Plastic side covers on a tractor stand well off the steel frame. Each cover has two fixing points low on its side that need a spacer from the frame.

- The frame's outer face is a steel plate that can be welded. At the rear fixing point it has a window, 200 mm long and 240 mm high, whose front edge runs upright 5 mm ahead of the spacer's axis. The cover's outer face is 111.7 mm further out.
- The cover is 5.6 mm thick and must be free to move as it warms. A steel sleeve 6.1 mm long and 10 mm in diameter stands on the spacer, in the cover's hole. It takes the clamping and ends flush with the cover's outer face.
- Screw: M6 × 16 with a 1.5 mm washer, put in from outside, removed at every service.
- A person may lean on the cover with 500 N in any direction.
- Wet, muddy and shaken.
- 80 pieces a year.

The length is fixed by the stack: 111.7 mm less the 6.1 mm sleeve leaves 105.6 mm. What remains open is the section and how it is fixed.

I take solid round S355 bar, 25.4 mm in diameter, sawn to length and welded to the frame at its foot. A person leaning sideways with 500 N bends it with 53 Nm, which gives 33 MPa. The bar is thick enough to leave a broad face for the sleeve and plenty of metal round the thread.

That holds only where the whole foot stands on plate. At the rear point, with the window where the brief has it, about three quarters of the foot hangs over the opening and can't be welded all round. So I ask the frame's designer to move the window's front edge back by 25 mm and leave its other edges, which makes it 175 mm long. That leaves 7 mm of plate behind the bar for the weld, and the bar keeps its plain sawn foot at both points.

The free end has a blind M6 thread 20 mm deep. The screw reaches only 8.4 mm into it, so it never bottoms, and a longer screw will do if the original is lost. A blind hole also keeps water from running through to the weld.

Sawing, drilling and tapping are all the work there is, which suits this small number.

The part in OpenSCAD (millimetres):

```openscad
// Shell standoff.

$fn = 96;

T13 = 12.7;
PITCH = [[3, 0.5], [4, 0.7], [5, 0.8], [6, 1], [8, 1.25], [10, 1.5], [12, 1.75], [14, 2], [16, 2]];
COLUMN_W = 177.8;
COLUMN_X = 520;
WALL_X = COLUMN_X + COLUMN_W / 2;
WALL_GAP = 160;
FLANK_X = WALL_X + 2 * T13 + WALL_GAP;
STANDOFF_D = 25.4;
STANDOFF_THREAD = 20;
SHELL_WALL = 5.6;
SKIN_PLAY = 0.5;
PANEL_SLEEVE = [6.4, 10.06, SHELL_WALL + SKIN_PLAY];
FLARE_X = 906;

length = FLARE_X - PANEL_SLEEVE[2] - FLANK_X;
thread = 6;
eps = 0.01;

// The stock drill for a thread.
function core_of(thread, pitch) =
    thread - pitch < 13 ? round(10 * (thread - pitch)) / 10 : round(2 * (thread - pitch)) / 2;

// A round hole down from the origin.
module bore(d, depth) {
    translate([0, 0, -depth])
        cylinder(d = d, h = depth + eps);
}

// A blind tapped hole down from the origin, with the core hole that runs on under it.
module tap_blind(thread, depth) {
    pitch = lookup(thread, PITCH);
    bore(thread, depth);
    bore(core_of(thread, pitch), depth + 3 * pitch);
}

difference() {
    cylinder(d = STANDOFF_D, h = length);
    translate([0, 0, length])
        tap_blind(thread, STANDOFF_THREAD);
}
```
